Two of these, one at each end, hold a tablet on a robot arm in any attitude, so 200 are needed a year. The tablet measures 280.6 x 214.9 x 6.4 mm with 14 mm corners and weighs 682 g; its cameras begin 2.7 mm from the end edge, and a charging plug of 12.35 x 6.5 mm enters at the middle of one end. Behind it is a metal cross 6 mm thick, whose arm toward this end is 30 mm wide, stops 136 mm from the centre, and has two M3 threads 128 mm out and 8 mm either side of the middle. Measured from the cross's rear face, foam pads hold the tablet's back at 7 mm and press it forward. Staff must be able to take the tablet out without harming it.

Adhesive would make every tablet change a risk, so I hold it by shape. Each cradle is a channel that slides over one end of the tablet as far as its middle. It's printed in ABS; being symmetrical, one part serves both ends.

The walls are 1.2 mm, so little more than a thin rim shows. There is 0.25 mm of play round the tablet's edge. The front lip reaches 1.2 mm over the tablet's face, which clears the cameras by 1.5 mm, and the foam presses the tablet against it. A rear lip reaches 4 mm behind the tablet and stops 0.3 mm short of the cross's arm.

From there a tongue, 4 mm thick and as wide as the arm, hooks round behind it and takes two screws from the back. Undo one cradle and the tablet slides out. A 14 mm slot in the end passes the charging plug. The plug, 6.5 mm high on a 6.4 mm tablet, stands 0.05 mm proud of the tablet's face, and would catch the front lip if the slot stopped level with that. So the slot runs 0.4 mm into the lip, two printed layers, which clears the plug by 0.35 mm and leaves 0.8 mm of lip there. It also reaches 0.25 mm in past the tablet's edge, because the plug pushes the tablet back by its play, and its corners have a radius of only 1 mm, so that a square-cornered plug passes too. I print the part on its lip, which is six layers of 0.2 mm, with support under the rear lip and the tongue.

The model, in CadQuery:

```python
"""Cradle. Half of the rim, a channel that slides over one end of the tablet and is screwed to the back of the cross; z = 0 lies on the cross's rear face, and the tablet's face looks up.
The two halves meet in a seam at the tablet's middle"""

import cadquery as cq

CLEARANCE = {3: 3.4, 4: 4.5, 5: 5.5}
HOLDER_ARM = 30
HOLDER_THICK = 6
PAD_GAP = 1
TABLET = (214.9, 280.6, 6.4)
TABLET_CORNER = 14
CRADLE_WALL, CRADLE_PLAY, CRADLE_LIP = 1.2, 0.25, 1.2  # the lip reaches so far over the tablet's face
CRADLE_BACK, CRADLE_TONGUE, CRADLE_SCREWS, CHARGING_PORT = 4, (23, 4), [(-8, 128), (8, 128)], 14
PORT_RISE = 0.4  # the charging slot runs so far into the front lip: two printed layers


def tablet_outline(grow, level):
    outline = cq.Sketch().rect(TABLET[0] + 2 * grow, TABLET[1] + 2 * grow).vertices().fillet(TABLET_CORNER + grow)
    return cq.Workplane("XY", origin=(0, 0, level)).placeSketch(outline)


outside, face, back = CRADLE_PLAY + CRADLE_WALL, HOLDER_THICK + PAD_GAP + TABLET[2], HOLDER_THICK + PAD_GAP - 2 * CRADLE_PLAY
(tongue, thick), end = CRADLE_TONGUE, TABLET[1] / 2 + CRADLE_PLAY + CRADLE_WALL

cradle = (
    tablet_outline(outside, back - CRADLE_WALL)
    .extrude(face - back + 2 * CRADLE_WALL)
    .faces(">Z")
    .edges()
    .chamfer(0.4)
    .cut(tablet_outline(CRADLE_PLAY, back).extrude(face - back))
    .cut(tablet_outline(-CRADLE_LIP, face).extrude(CRADLE_WALL))
    .cut(tablet_outline(-CRADLE_BACK, back).extrude(-CRADLE_WALL))
)

half = cq.Workplane("XY", origin=(0, CRADLE_PLAY / 2, 0)).box(
    TABLET[1], TABLET[1], TABLET[1], centered=(True, False, True)
)
cradle = cradle.intersect(half)

# the tongue hooks round the end of the cross's arm
hook = (
    cq.Workplane("YZ")
    .polyline([
        (end, back),
        (end - outside - CRADLE_BACK, back),
        (end - outside - CRADLE_BACK, 0),
        (end - tongue, 0),
        (end - tongue, -thick),
        (end - thick, -thick),
        (end, 0),
    ])
    .close()
    .extrude(HOLDER_ARM / 2, both=True)
)
screws = cq.Workplane("XY").pushPoints(CRADLE_SCREWS).circle(CLEARANCE[3] / 2).extrude(-thick)
cradle = cradle.union(hook).cut(screws)

# it passes a USB-C plug's 12.35 x 6.5 moulding, which stands 0.05 above the tablet's face
port = (
    cq.Workplane("XZ", origin=(0, end, (face + PORT_RISE + back) / 2))
    .placeSketch(cq.Sketch().rect(CHARGING_PORT, face + PORT_RISE - back).vertices().fillet(1))
    .extrude(outside + CRADLE_PLAY)  # the plug pushes the tablet back by its play
)

result = cradle.cut(port)
```
